Tools bolt to this part, the last moving piece of a 6 kg robot. Its front must follow ISO 9409-1-40-4-M6: a 50 h8 pilot, a 25 H7 recess, four M6 threads and a 6 mm dowel hole on a 40 mm circle. Behind it turns a gear's output, 50 mm in diameter, whose face lies 12 mm behind the tool face. That output has six M4 threads on a 17 mm circle and two 4 mm pin holes on a 38 mm circle. The gear's fixed housing, 60 mm in diameter, ends 16 mm behind the tool face and must not be touched. Tools may enter the recess by 3 mm. Peak torque is 33 N·m and the payload weighs 60 N. A mark must show the axis's zero position: there it meets a line on the fixed ring round the housing, in line with a pin hole. Tools are changed often, near spatter. The yearly quantity is 1,500.

Frequent tool changes wear threads and pilot, so the flange is 42CrMo4, turned from bar, then drilled, tapped and reamed, and oiled. The M6 threads have 12 mm of steel.

The screws to the gear must lie inside the 25 mm recess. It is 8 mm deep over a 4 mm floor, so the M4 heads end 4 mm below the face and clear a tool's 3 mm spigot.

On a radius of 8.5 mm, the peak torque asks for 33 / 0.0085 / 6 = 650 N of friction at each screw, or 4.3 kN of preload at a friction of 0.15. That calls for high-strength screws. Two 4 mm diamond pins in the back only set the angle.

A 50 mm recess, 3 mm deep, centres the flange on the gear's output. The collar round it is 58 mm across and ends 1 mm before the fixed housing. Its front carries the engraved zero line.

The model, in build123d:

```python
"""Tool flange."""

import math
from typing import NamedTuple
from build123d import *

X = Vector(1, 0, 0)
Z = Vector(0, 0, 1)
PITCH = {3: 0.5, 4: 0.7, 5: 0.8, 6: 1, 8: 1.25, 10: 1.5, 12: 1.75}
CLEARANCE = {3: 3.4, 4: 4.5, 5: 5.5, 6: 6.6, 8: 9, 10: 11, 12: 13.5, 16: 18}
COUNTERBORE = {3: 6, 4: 8, 5: 10, 6: 11, 8: 15, 10: 18}
SEMS = "Sems screw"  # ISO 10644: a cap screw whose washers are captive
WASHERS = {  # bore, outside, thickness
    "Washer M4": (4.3, 9, 0.8), "Washer M5": (5.3, 10, 1), "Washer M6": (6.4, 12, 1.6), "Washer M12": (13, 24, 2.5), "Spring washer M5": (5.3, 10, 0.5),
    "Wide washer M3": (3.2, 12, 1), "Thick washer M5": (5.3, 15, 2), "Wide washer M6": (6.4, 18, 1.6), "Hardened washer M10": (10.5, 20, 2), "Insulating washer": (6.5, 21, 3),
}
PIN_PLAY = 0.02  # of a dowel in the piece that slips onto it


class Cut(NamedTuple):
    """A machined feature. It goes in from its spots against `out`; a pass is the floor that a cutter leaves along them."""

    name: str
    kind: str  # drill, tap, ream, bore or pass
    spots: list
    out: Vector
    d: float
    depth: float
    lead: float = 0  # chamfer at the mouth of a seat
    cored: float = 0  # diameter that is open before the cut
    above: float = 0  # metal over the mouth
    fine: float = 0  # pitch of a thread that isn't coarse

    def pitch(self):
        return self.fine or PITCH[self.d]

    def moved(self, place):
        return self._replace(spots=[at(place, p) for p in self.spots], out=way(place, self.out))


class Bolts(NamedTuple):
    """Like screws, their heads or washers on `seats`, that pass through `grip` of metal into a thread."""

    name: str
    size: int
    length: int
    seats: list
    out: Vector
    grip: float
    sunk: float = 0
    head: str = "Cap screw"
    washers: tuple = ()

    def moved(self, place):
        return self._replace(seats=[at(place, p) for p in self.seats], out=way(place, self.out))

    def lift(self, count=None):
        return sum(WASHERS[washer][2] for washer in self.washers[:count])

    def stack(self):
        """Loose washers and screw, from the work outward: each piece with its places."""
        loose = () if self.head == SEMS else self.washers
        return [(piece, shifted(self.seats, self.out * self.lift(k))) for k, piece in enumerate([*loose, screw_name(self)])]

    def through(self):
        d = WASHERS[self.washers[0]][1] + 1 if self.washers else COUNTERBORE[self.size]
        sunk = [Cut(f"{self.name} counterbores", "bore", shifted(self.seats, self.out * self.sunk), self.out, d, self.sunk)] if self.sunk else []
        return sunk + [Cut(f"{self.name} holes", "drill", self.seats, self.out, CLEARANCE[self.size], self.grip + 0.5)]

    def tapped(self, wall=0):
        depth = max(self.length - self.lift() - self.grip, wall + 0.5) + 2 * PITCH[self.size]
        return [Cut(f"{self.name} threads", "tap", shifted(self.seats, self.out * -self.grip), self.out, self.size, depth)]


class Dowels(NamedTuple):
    """Like pins, pressed into the face at `spots`, that stand out across `gap` into the mating piece."""

    name: str
    d: int
    length: int
    spots: list
    out: Vector
    gap: float = 0
    kind: str = "Dowel"
    relief: Vector = None  # the way in which a diamond pin's head is relieved

    def moved(self, place):
        return self._replace(spots=[at(place, p) for p in self.spots], out=way(place, self.out), relief=self.relief and way(place, self.relief))

    def diamond(self):
        """Beside a close pilot a pin only clocks the joint: its head is relieved toward the axis."""
        return self._replace(kind="Diamond pin", relief=Vector(self.spots[0].X, self.spots[0].Y).normalized())

    def stack(self):
        return [(f"{self.kind} {self.d}x{self.length}", shifted(self.spots, self.out * (self.gap - self.length) / 2))]

    def pressed(self):
        return [Cut(f"{self.name} dowel holes", "ream", self.spots, self.out, self.d, (self.length - self.gap) / 2 + 0.5)]

    def slipped(self):
        return [cut._replace(spots=shifted(self.spots, self.out * self.gap), out=-self.out, d=self.d if self.relief else self.d + PIN_PLAY) for cut in self.pressed()]


def screw_name(bolts):
    return f"{bolts.head} M{bolts.size}x{bolts.length}"


def at(place, *point):
    return (place * Pos(Vector(*point))).position


def way(place, direction):
    return at(place, direction) - place.position


def shifted(points, by):
    return [Vector(p) + by for p in points]


def polar(radius, degrees, z=0):
    return Vector(radius * math.cos(math.radians(degrees)), radius * math.sin(math.radians(degrees)), z)


def ring(circle, count, z, first=0):
    return [polar(circle / 2, first + 360 * k / count, z) for k in range(count)]


def on_z(z, spots):
    return [Vector(x, y, z) for x, y in spots]


def outline(points, radius=0):
    """A polygon with round corners; a third number at a point is its own radius."""
    with BuildSketch() as sketch:
        area = sum(a[0] * b[1] - a[1] * b[0] for a, b in zip(points, points[1:] + points[:1]))
        Polygon(*[p[:2] for p in (points if area > 0 else points[::-1])], align=None)
        for u, v, r in ((*p, radius)[:3] for p in points):
            if r:
                fillet(sketch.vertices().sort_by_distance((u, v, 0))[0], r)
    return sketch.sketch


def corners(profile):
    """The points (r, z) of a turned profile; a third number at a point is its chamfer."""
    points = []
    for before, p, after in zip(profile[-1:] + profile, profile, profile[1:] + profile[:1]):
        if len(p) == 2:
            points.append(p)
            continue
        for q in (before, after):
            share = p[2] / math.dist(p[:2], q[:2])
            points.append((p[0] + (q[0] - p[0]) * share, p[1] + (q[1] - p[1]) * share))
    return points


def turned(profile):
    """Half the section of a piece that is revolved about z."""
    return Plane.XZ * outline(corners(profile))


def pilot(cut):
    """Diameter and full depth of the drill under a hole."""
    if cut.kind == "tap":
        return round(cut.d - cut.pitch() + 0.01, 1), cut.depth + 2 * cut.pitch()
    return (round(cut.d - 0.2, 1), cut.depth + 1) if cut.kind == "ream" else (cut.d, cut.depth)


def swept(cut):
    """The room that a machined feature takes out."""
    if cut.kind == "pass":
        floor = Plane(cut.spots[0], z_dir=cut.out)
        path = [floor.to_local_coords(p) for p in cut.spots]
        with BuildSketch() as track:
            for a, b in zip(path, path[1:]):
                with Locations(((a.X + b.X) / 2, (a.Y + b.Y) / 2)):
                    SlotCenterToCenter((b - a).length, cut.d, rotation=math.degrees(math.atan2(b.Y - a.Y, b.X - a.X)))
        return [Solid.extrude(floor * face, cut.out * cut.depth) for face in track.faces()]
    r = cut.d / 2
    profile = [(0, cut.above), (r + cut.lead, cut.above)]
    profile += [(r + cut.lead, 0)] * bool(cut.lead and cut.above) + [(r, -cut.lead)] * bool(cut.lead) + [(r, -cut.depth)]
    if cut.kind == "bore":
        profile.append((0, -cut.depth))
    else:
        d, depth = pilot(cut)
        profile += [(d / 2, -cut.depth), (d / 2, -depth)] * (d < cut.d) + [(0, -depth - d / 2 * math.tan(math.radians(20)))]
    tool = Solid.revolve(Face(Wire.make_polygon([(u, 0, v) for u, v in profile])), 360, Axis.Z)
    return [Plane(p, z_dir=cut.out) * tool for p in cut.spots]


def machine(cuts):
    """Takes holes, seats and faces out of the piece that is being built."""
    add([room for cut in cuts for room in swept(cut)], mode=Mode.SUBTRACT)


WRIST_LENGTH = 100
J6_OUTPUT = 50
J6_FACE = 88
TOOL_BACK, TOOL_COLLAR = J6_FACE - WRIST_LENGTH, (29, -6.5)
TOOL_FLANGE = [(0, TOOL_BACK), (J6_OUTPUT / 2, TOOL_BACK), (J6_OUTPUT / 2, TOOL_BACK - 3, 0.5), (TOOL_COLLAR[0], TOOL_BACK - 3, 0.5), (*TOOL_COLLAR, 0.5), (24.99, TOOL_COLLAR[1]), (24.99, 0, 0.5), (12.5, 0, 0.5), (12.5, -8), (0, -8)]
TOOL_FLANGE_BOLTS = Bolts("J6 output", 4, 10, ring(17, 6, -8), Z, 4)
TORCH_PLATE = 14
TOOL_BOLTS = Bolts("tool", 6, 16, ring(40, 4, 8, 45), Z, 8, TORCH_PLATE - 8)
TOOL_DOWEL = Dowels("tool", 6, 12, [X * 20], Z)
J6_DOWELS = Dowels("J6 output", 4, 10, ring(38, 2, TOOL_BACK, 90), -Z).diamond()
ZERO_LINE = (1, 0.3)  # width and depth of the line that meets the fixed ring's line at the axis's zero
TOOL_FLANGE_CUTS = [*TOOL_FLANGE_BOLTS.through(), *TOOL_BOLTS.tapped(3 - TOOL_BACK), *TOOL_DOWEL.pressed(), *J6_DOWELS.pressed(),
                    Cut("zero line", "pass", on_z(TOOL_COLLAR[1] - ZERO_LINE[1], [(0, TOOL_COLLAR[0] + 1), (0, TOOL_COLLAR[0] - 1.5)]), Z, *ZERO_LINE)]
profile = TOOL_FLANGE
cuts = TOOL_FLANGE_CUTS

with BuildPart() as piece:
    revolve(turned(profile), Axis.Z)
    if cuts:
        machine(cuts)

result = piece.part
```
